Four of these pins go into every pair of ring pliers, 80,000 a year, each fixing a turning link to a lever or jaw. The link is 2 mm thick with a 4 mm hole and pulls sideways with up to 550 N; the plate that must hold the pin firmly is 4 mm thick, with a 3 mm hole that opens to a 90° countersink, 5.4 mm across, on the far face. Another plate slides over that far face with only 0.075 mm between them, and the link needs about 0.15 mm of end play.

The sliding plate rules out any head on the far side, so the tail is spread into the countersink and ends 0.2 mm below the face.

On the link's side the pin has a 3.9 mm shoulder, 2.15 mm long. It bottoms on the plate when the tail is set, so the riveting force goes into the plate and the 2 mm link keeps its 0.15 mm of play. A 6 mm domed head, 1.6 mm high, covers the link's hole by 1 mm all round.

The 3 mm tail takes the bending: 550 N acting about 1.1 mm above the plate gives 600 N·mm, or 225 MPa, against a yield of about 420.

At 80,000 a year the pin is cold headed from 23MnB4 wire, which forms head and shoulder without cutting. It stays unhardened so that orbital riveting can spread the tail.

The model, in FreeCAD:

```python
"""Link rivet."""

import FreeCAD as App
import Part
from FreeCAD import Vector

PLATE = 4  # the lever or jaw that holds the pin
LINK_T = 2
GAP = 0.075  # on each side of a plate that turns
LINK_HOLE, LINK_TAIL = 4, 3
PLAY = 0.1  # off the shoulder's diameter
SINK_D, SUNK = 5.4, 0.2  # 90 degree countersink, and how far a link rivet's tail ends below its mouth
LINK_HEAD = 6
HEAD_H, HEAD_RIM = 1.6, 0.5
LINK_RIVET = (LINK_HEAD, LINK_HOLE - PLAY, LINK_T + 2 * GAP, LINK_TAIL, PLATE - SUNK)


def dome(d):
    """A rivet's head, standing on z = 0."""
    rise = HEAD_H - HEAD_RIM
    r = ((d / 2) ** 2 + rise**2) / (2 * rise)
    ball = Part.makeSphere(r, Vector(0, 0, HEAD_H - r))
    return Part.makeCylinder(d / 2, 2 * HEAD_H).common(ball)


def rivet(head_d, shoulder_d, shoulder, tail_d, tail):
    """Head above z = 0, shoulder and tail below."""
    return (
        dome(head_d)
        .fuse(Part.makeCylinder(shoulder_d / 2, shoulder, Vector(0, 0, -shoulder)))
        .fuse(Part.makeCylinder(tail_d / 2, shoulder + tail, Vector(0, 0, -(shoulder + tail))))
    )


# Set below the face, as the other half slides over its tail
flare = SINK_D / 2 - SUNK
bottom = -(LINK_T + 2 * GAP + PLATE - SUNK)
cone = Part.makeCone(flare, LINK_TAIL / 2, flare - LINK_TAIL / 2, Vector(0, 0, bottom))

result = rivet(*LINK_RIVET).fuse(cone).removeSplitter()
Part.show(result)
```
